- Terminal poles stand in four rows on a transformer. The last pole of each row has an open side, and this part shuts it for good. It keeps the live cage, bar and screw in and insulates them, at up to 460 V.
- Datum: the pole's open face is x = 0, outward positive; y back from the screw's axis and z up from the wire's, in mm.
- The PA6 pole's outline (y, z): (−5.5, −5), (11.5, −11.9), (11.5, −4), (13.6, −4), (13.6, −18), (15.4, −18), (16.6, −8), (16.6, 0), (5, 15), (−4.3, 15), (−5.5, 13.8). The notch straddles a steel strip.
- A tongue on the pole stands out 0.8, at y = 5.6 to 6.8 and z = −8.1 to 4.4.
- Below sits a removable cover, also open-sided, ending at x = −0.1. It reaches down to z = −17 and back to y = 9, and goes on later from the front.
- The nearest next row begins at x = 3.
- 2,400 a year.

The open side needs a flat insulating wall that fits within 3 mm. The plate is 1.6 mm thick, which leaves at least 1.4 mm to the next row. It follows the pole's outline, including the notch, so it straddles the strip as the pole does.

A pocket 0.8 mm deep takes the pole's tongue and leaves 0.8 mm of plastic behind it. The rest of the inner face is flat, as the cage slides right beside it.

A skirt continues down to z = −17 and covers the open side of the cover. It is 0.7 mm thick and flush with the plate's outer face. Its inner face thus stands 1.0 mm clear of the cover's edge, and the cover can still go on from the front.

The material is PA6 V0, because the plate is welded ultrasonically to a PA6 pole and like plastics fuse. It is injection moulded, and with no undercuts a plain two-plate mould is enough.

The model, in FreeCAD:

```python
"""Terminal end plate. The pole's open face, the brief's x = 0, is at x = SHUT_X = -4.8 here; y and z are the same."""

import FreeCAD as App
import Part
from FreeCAD import Vector
from math import radians, tan

STRIP_T = 2
CATCH_H = 3
CATCH_DROP = 11
PLAY = 0.1
POLE_W, POLE_WALL, POLE_FRONT, POLE_SEAT, POLE_UP, POLE_DOWN = 8, 1.6, 5.5, 11.5, 15, 17
POLE_CREST = 5
POLE_EDGE = 1.2
SEAM_DROP, SEAM_ANGLE, COVER_BACK, COVER_HEEL = 5, 22, 9, 4
CLIP_T = 3
RIM = 1.2
TONGUE = 0.8
TONGUE_L = 12.5
TONGUE_Y = 6.2
OPEN_X = (POLE_W - POLE_WALL) / 2
SHUT_X = OPEN_X - POLE_W
PARTING_X = SHUT_X + TONGUE + PLAY
CLIP_Y = POLE_SEAT + STRIP_T + PLAY
POLE_RISE = 4  # wire entry above the strip's edge
CAGE_LIFT = 4
BAR_T = 1.2
BAR_TOP = CAGE_LIFT / 2 + BAR_T


def seam(y, below=0):
    """A point (y, z) on the slanted joint between a terminal's housing and its cover."""
    return y, -SEAM_DROP - (y + POLE_FRONT) * tan(radians(SEAM_ANGLE)) - below


def housing_outline():
    """Seen from the side; the clip at its back straddles the carrier strip."""
    back, tip = CLIP_Y + CLIP_T, -POLE_RISE - CATCH_DROP - CATCH_H
    return [seam(-POLE_FRONT), seam(POLE_SEAT), (POLE_SEAT, -POLE_RISE), (CLIP_Y, -POLE_RISE), (CLIP_Y, tip),
            (back - RIM, tip), (back, -2 * POLE_RISE), (back, 0), (POLE_CREST, POLE_UP),
            (POLE_EDGE - POLE_FRONT, POLE_UP), (-POLE_FRONT, POLE_UP - POLE_EDGE)]


def cover_outline(gap):
    return [seam(-POLE_FRONT, gap), (-POLE_FRONT, -POLE_DOWN), (COVER_BACK - COVER_HEEL, -POLE_DOWN),
            (COVER_BACK, COVER_HEEL - POLE_DOWN), seam(COVER_BACK, gap)]


def across(outline, start, end):
    """An outline (y, z) extruded across a pole."""
    points = [Vector(start, y, z) for y, z in outline]
    face = Part.Face(Part.makePolygon(points + points[:1]))
    return face.extrude(Vector(end - start, 0, 0))


def tongue(x):
    corner = Vector(x - TONGUE, TONGUE_Y - RIM / 2, BAR_TOP + RIM - TONGUE_L)
    return Part.makeBox(2 * TONGUE, RIM, TONGUE_L, corner)


plate = across(housing_outline(), SHUT_X, -OPEN_X).fuse(across(cover_outline(0), PARTING_X, -OPEN_X))
plate = plate.cut(tongue(SHUT_X))  # a shear joint, drawn as welded

result = plate.removeSplitter()
Part.show(result)
```
